Each end cap of a rodless air cylinder needs a tube that stands into the bore. Air enters and leaves the chamber through it. Near the end of the stroke it plugs into a seal in the piston, which traps the remaining air as a cushion.

Datum: the cap's inner face, on the bore axis, where the piston's nose also stops.
- Cap: hole 14 mm, 13 mm deep, leading on to 8 mm air passages.
- Piston seal for a 16 mm tube; its lip is 15 mm when free and lies 4.5 mm behind the piston's nose.
- Well in the piston: 20 mm wide, 30 mm deep.
- Cushioning over the last 20 mm or more.
- Trapped air at 10 bar on average, with higher peaks, surrounds the tube between cap and seal. It can creep under a shoulder and push the tube out of the cap.
- Unoiled air, -20 to +80 °C.

Needed: 2,000 a year.

A seal lip wipes this tube at every stroke end without oil, so it wants a smooth, round surface that doesn't rust. Free-cutting brass C360, turned from bar, gives that.

The tube stands 28 mm into the chamber, 2 mm short of the well's floor. Its nose tapers from 14 to 16 mm over 3 mm, so it enters the 15 mm lip without catching it. The lip closes halfway up the taper: 28 - 1.5 - 4.5 = 22 mm before the stop.

The 10 mm bore has half as much area again as the 8 mm passages behind it, so it doesn't throttle the air.

The stem is 13.95 mm across and 12 mm long, a slip fit for bonding. The 16 mm body forms a shoulder on the cap's face, which sets how far the tube stands out. Trapped air that creeps under the shoulder pushes the tube out of the cap, and only the bond resists this. On the ring between 13.95 and 16 mm, 48 mm², 10 bar gives 48 N. Spread over the 11 mm of stem at full width, 480 mm², that is 0.1 N/mm². Retaining compound holds several N/mm², which leaves ample room for the peaks.

The part in CadQuery (millimetres):

```python
"""Cushion tube."""

import cadquery as cq

LEAD_IN = 1
EDGE = 0.5
TUBE_D, TUBE_BORE, TUBE_L, TUBE_FIT, TUBE_FIT_L, TUBE_NOSE = 16, 10, 28, 13.95, 12, 3

result = (
    cq.Workplane("XY")
    .polyline([
        (-TUBE_L, TUBE_BORE / 2), (TUBE_FIT_L, TUBE_BORE / 2), (TUBE_FIT_L, TUBE_FIT / 2 - EDGE),
        (TUBE_FIT_L - LEAD_IN, TUBE_FIT / 2), (0, TUBE_FIT / 2), (0, TUBE_D / 2),
        (TUBE_NOSE - TUBE_L, TUBE_D / 2), (-TUBE_L, TUBE_D / 2 - LEAD_IN),
    ])
    .close()
    .revolve(360, (0, 0, 0), (1, 0, 0))
)
```
